An encoder reads a glass disc whose face must run true to a few hundredths of a millimetre. Design the piece that carries the disc on its spindle and also holds the spindle's bearings together. 12,000 are needed each year.

Measured rearward from the rear bearing's inner ring:
- Spindle 8.004 mm in diameter, ending at 5.8.
- Inner ring 10.6 mm across. The outer ring and a housing face stand still beside it at 0, and must not be touched.
- Disc: 44 mm across, 1 thick, bore 12, front face at 4.3. It is shifted under a camera until its tracks run true, then bonded.
- A fixed grating faces the disc at 5.6, only 0.3 mm from the glass.
- The light source leaves a radius of 13 free ahead of the disc.
- Nothing may stand further back than 6.
- Up to 3000 rpm.

With 0.3 mm between glass and grating, the disc's wobble matters most. The hub is turned from stainless 303, with the bore and the disc's seat cut in the same chucking, so they are square to each other.

The bore is 7.98 mm, 0.024 tight on the spindle. That press holds the inner rings together without a nut. A nose 10 mm across and 1.5 long touches only the inner ring and keeps the wider part 1.5 mm away from everything that stands still.

The flange behind it is 22 mm across, inside the free radius, and gives the adhesive a ring about 5 mm wide. Its seat lies at 4.3.

The disc is centred by its tracks and not by its bore, so the boss inside it is only 11.7 mm. That leaves 0.15 mm all round to shift the glass. The boss ends flush with the spindle at 5.8.

The part in CadQuery (millimetres):

```python
"""Disc hub. Clamps the bearings' inner rings and their spacer, and carries the code disc"""

import cadquery as cq

SPINDLE_BEARING, SPINDLE_BEARING_AT = (8, 10.6, 13.4, 16, 5), 6.5  # 688ZZ
SPACER_L = 2
SPINDLE_WAVE_GAP = 1
INNER_SPACER_L = SPACER_L + SPINDLE_WAVE_GAP
BASE_HUB_AT = SPINDLE_BEARING_AT + 2 * SPINDLE_BEARING[4] + INNER_SPACER_L
SPINDLE_SHOULDER_D, DISC_HUB_D, DISC_HUB_BORE = 10, 22, 7.98
DISC_BORE = 12
DISC_AT = 23.8
DISC_HUB_END = 25.3
DISC_BOSS_D = DISC_BORE - 0.3  # room to centre the disc by its tracks

DISC_SEAT, DISC_HUB_L = DISC_AT - BASE_HUB_AT, DISC_HUB_END - BASE_HUB_AT

bore, nose, boss = DISC_HUB_BORE / 2, SPINDLE_SHOULDER_D / 2, DISC_BOSS_D / 2
hub = (
    cq.Workplane("XZ")
    .polyline([
        (bore + 0.3, 0),
        (nose, 0),
        (nose, 1.5),
        (DISC_HUB_D / 2, 1.5),
        (DISC_HUB_D / 2, DISC_SEAT),
        (boss, DISC_SEAT),
        (boss, DISC_HUB_L - 0.3),
        (boss - 0.3, DISC_HUB_L),
        (bore, DISC_HUB_L),
        (bore, 0.3),
    ])
    .close()
    .revolve(360, (0, 0, 0), (0, 1, 0))
)

result = hub
```
